A cast bearing housing slides along a welded frame to tighten a conveyor belt. It has a groove on each side, and this part is the guide that runs in one of them.

- Frame side: a flat steel face. The guide is fixed on it for good, centred 30 mm from the frame's mounting face.
- Groove: 16 mm wide. Its floor passes 15.5 mm from the frame's face, and the housing's edge 8.5 mm from it.
- The grooved length is 84 mm. It sweeps from 48 to 447 mm, measured from the frame's open end.
- At least 60 mm of the groove must be supported in every position.
- The frame is welded, so leave about 1 mm of side play.
- Load: 1 kN of pulley weight, pressing the groove's floor onto the guide.
- Moved only when the belt is adjusted; greased by brush, outdoors.
- 6,000 a year.

Bright square bar of 15 mm fits this groove as it comes: 1 mm of side play before paint and 0.5 mm under the floor. No face needs machining, so the part is only sawn to length. S235 welds readily to the frame.

The housing's edge passes 8.5 mm off the frame, which leaves room for weld beads along both sides of the bar.

It is 395 mm long and runs from 62 to 457 mm. At the far end the groove is fully carried, with 10 mm of bar to spare. At the open end 14 mm of the groove hangs over and 70 mm stays supported. The pressure there is 1,000/(15 × 70), about 1 N/mm², which is little for greased iron on steel.

CAD program (build123d, mm):

```python
"""Rail. It runs along x from its own end at x = 0, which sits 62 mm from the frame's open end."""

from build123d import *

RAIL = 15
RAIL_L = 395

with BuildPart() as rail:
    with BuildSketch(Plane.YZ):
        Rectangle(RAIL, RAIL)
    extrude(amount=RAIL_L)

result = rail.part
```
